- Second-stage wheel in the closed gear case of a sun-powered toy; it turns the output shaft.
- Datum: the inner face of the shaft's bearing, 4.3 mm across; distances run into the case.
- Shaft: steel, 2.0 mm, knurled 0.08 mm larger next to a 2.8 mm head that bears at 3.95 mm. The gear goes on from the other end.
- Mating pinion: 10 teeth, module 0.4, 20°, shift +0.3, thinned by 0.02 mm, centres 8.6 mm apart, teeth up to 2.55 mm.
- Behind that pinion, from 2.55 to 4.55 mm, turns a wheel of 6.28 mm radius on the same axis.
- Torque up to 1.5 mN m, without lubricant, up to 60 °C.
- Yearly need: 100,000.

Centres of 8.6 mm and a 10-tooth mate call for 33 teeth, with the shift at −0.3 to match. I mould it in acetal. The tooth force is only 1.5 mN m / 6.6 mm = 0.23 N, so a face of 2 mm is ample.

The harder task is grip on the shaft. The bore, 1.98 mm, is 3.8 mm long, which needs a hub 1.8 mm beyond the teeth. There the neighbouring wheel leaves 8.6 − 6.28 = 2.32 mm of radius; a hub of 1.9 clears it by 0.4. The hub's end meets the shaft's head, and that sets the gear's place.

The back is flat and runs against the bearing with 0.15 mm of float. Between hub and rim the gear is thinned to a 1.2 mm web, with 1.1 mm left under the tooth roots, so that it shrinks evenly and stays round.

CAD program (FreeCAD, mm):

```python
"""Output gear. Its flat back faces the bearing, and its hub is pressed up to the shaft's head.

z = 0 is that back, 0.15 mm from the bearing's inner face; z runs into the case.
"""

import FreeCAD as App
import Part
from FreeCAD import Vector
from math import acos, cos, degrees, pi, radians, sin, tan

PIN_GRIP = 0.02
LEAD_IN = 0.3
PRESSURE_ANGLE, DEDENDUM = 20, 1.3
OUTPUT_GEAR = (0.4, 33, -0.3, 0.08)
GEAR_FACE = 2
GEAR_RIM = 1.1
GEAR_WEB = 1.2
OUTPUT_HUB = 1.8
OUTPUT_HUB_R = 1.9
JOURNAL_D = 2


def polar(radius, angle):
    return Vector(radius * cos(radians(angle)), radius * sin(radians(angle)), 0)


def bore(diameter, mouth, end):
    """A hole along z with a lead-in at its mouth."""
    radius = diameter / 2
    down = Vector(0, 0, -1)
    hole = Part.makeCylinder(radius, mouth - end, Vector(0, 0, mouth), down)
    lead_in = Part.makeCone(radius + LEAD_IN * tan(radians(30)), radius, LEAD_IN, Vector(0, 0, mouth), down)
    return hole.fuse(lead_in)


def flank(gear):
    """Root and tip radius, and three points of one involute flank as radius and angle."""
    module, count, shift, thinning = gear
    pressure, pitch_r = radians(PRESSURE_ANGLE), module * count / 2
    base_r, root_r = pitch_r * cos(pressure), pitch_r - module * (DEDENDUM - shift)
    tip_r = pitch_r + module * (shift + 1)
    half = (pi / 2 + 2 * shift * tan(pressure)) / count - thinning / (2 * pitch_r) + tan(pressure) - pressure
    start = max(base_r, root_r)
    radii = (start, 0.55 * start + 0.45 * tip_r, tip_r)
    return root_r, tip_r, [(r, degrees(half - tan(acos(base_r / r)) + acos(base_r / r))) for r in radii]


def spur_outline(gear):
    root_r, _, points = flank(gear)
    step, foot = 360 / gear[1], points[0][1]
    edges = []
    for middle in (k * step for k in range(gear[1])):
        rising, falling = ([polar(r, middle + way * a) for r, a in points] for way in (-1, 1))
        edges.append(Part.Arc(*rising).toShape())
        edges.append(Part.LineSegment(rising[-1], falling[-1]).toShape())
        edges.append(Part.Arc(*reversed(falling)).toShape())
        gap = [
            falling[0],
            polar(root_r, middle + foot),
            polar(root_r, middle + step - foot),
            polar(points[0][0], middle + step - foot),
        ]
        edges += [Part.LineSegment(a, b).toShape() for a, b in zip(gap, gap[1:])]
    return Part.Face(Part.Wire(edges))


def core_web(shape, gear, hub_r):
    """Thins a gear to a web between its hub and its rim."""
    base = Vector(0, 0, GEAR_WEB)
    groove = Part.makeCylinder(flank(gear)[0] - GEAR_RIM, GEAR_FACE, base)
    groove = groove.cut(Part.makeCylinder(hub_r, GEAR_FACE, base))
    floor_edges = [e for e in groove.Edges if abs(e.CenterOfMass.z - GEAR_WEB) < 1e-6]
    return shape.cut(groove.makeFillet(0.4, floor_edges))


gear = spur_outline(OUTPUT_GEAR).extrude(Vector(0, 0, GEAR_FACE))
gear = core_web(gear, OUTPUT_GEAR, OUTPUT_HUB_R)
gear = gear.fuse(Part.makeCylinder(OUTPUT_HUB_R, OUTPUT_HUB, Vector(0, 0, GEAR_FACE))).removeSplitter()
gear = gear.cut(bore(JOURNAL_D - PIN_GRIP, GEAR_FACE + OUTPUT_HUB, 0))

result = gear.removeSplitter()
Part.show(result)
```
